Each finger cord of a prosthetic hand ends at a small slider, which a therapist moves with a screwdriver to set how far that finger closes. Design the slider.

- It runs in a channel 6.0 mm square and 19 mm deep, measured from the channel's floor to its open mouth.
- A thread-forming screw, 2.9 × 19 mm, enters through the 3 mm wall behind the floor, on the channel's axis. Its head bears on that wall, so 16 mm reach into the channel.
- From its middle setting the slider must move 5 mm inward and 3 mm outward.
- A braided cord of 0.9 mm leaves from the mouth, in line with the channel, and pulls 140 N at worst.
- Free room in front of the mouth: 20 mm.
- The slider must not turn with the screw.
- Up to 40 °C; 150 a year.

A square bar can't turn in a square channel, so 5.6 mm across with 0.4 mm of play solves that without a key. It is 22 mm long. At the middle setting it starts 5 mm from the channel's floor and stands 8 mm out of the mouth, which keeps the knot in reach.

The screw forms its own thread in a 2.3 mm hole, 17 mm deep, enough for all 16 mm of screw with the slider fully in. Let out by 3 mm, 8 mm of screw remain in the hole. Some 2.5 mm of them are its point, so 5.5 mm of full thread hold. Round these, 140 N shears π × 2.9 × 5.5 = 50 mm² of plastic with 2.8 MPa, which PLA bears.

The cord is tied through a 2.2 mm cross hole, 2.8 mm from the front end, with chamfered mouths. Beside it the section is (5.6 - 2.2) × 5.6 = 19 mm², so 140 N is 7.4 MPa. The 1.7 mm wall in front of the hole is bent by the cord. As a beam of 2.2 mm held at both ends, it takes 140 × 2.2 / 8 = 39 N mm on 5.6 × 1.7² / 6 = 2.7 mm³, which is 14 MPa. PLA carries both if the layers follow the pull and run unbroken across that wall, so the bar is printed solid and lying down, with the cross hole upright. All outer edges are broken by 0.5 mm.

CAD program (FreeCAD, mm):

```python
"""Tensioner pin. Square, so that it can't turn with its screw; the tendon is tied through the eye.

X runs toward the channel's mouth from the pin's screw end, which is 5 mm from the channel's floor at the middle setting.
"""

import FreeCAD as App
import Part
from FreeCAD import Vector

LEAD_IN = 0.3
EDGE_BREAK = 0.5
SLIDER_W = 5.6
SLIDER_L = 22
EYE_D, EYE_BACK = 2.2, 2.8
SLIDER_PILOT_D = 2.3
SLIDER_PILOT_DEPTH = 17


def pin_way(d, length):
    """A pin's hole along Z, with a lead-in at both mouths."""
    r, half = d / 2, length / 2
    bottom = Part.makeCone(r + LEAD_IN, r, LEAD_IN, Vector(0, 0, -half))
    middle = Part.makeCylinder(r, length - 2 * LEAD_IN, Vector(0, 0, LEAD_IN - half))
    top = Part.makeCone(r, r + LEAD_IN, LEAD_IN, Vector(0, 0, half - LEAD_IN))
    return middle.multiFuse([bottom, top]).removeSplitter()


pin = Part.makeBox(SLIDER_L, SLIDER_W, SLIDER_W, Vector(0, -SLIDER_W / 2, -SLIDER_W / 2))
pin = pin.makeChamfer(EDGE_BREAK, pin.Edges)
pin = pin.cut(Part.makeCylinder(SLIDER_PILOT_D / 2, SLIDER_PILOT_DEPTH, Vector(0, 0, 0), Vector(1, 0, 0)))
pin = pin.cut(pin_way(EYE_D, SLIDER_W).translated(Vector(SLIDER_L - EYE_BACK, 0, 0)))

result = pin
Part.show(result)
```
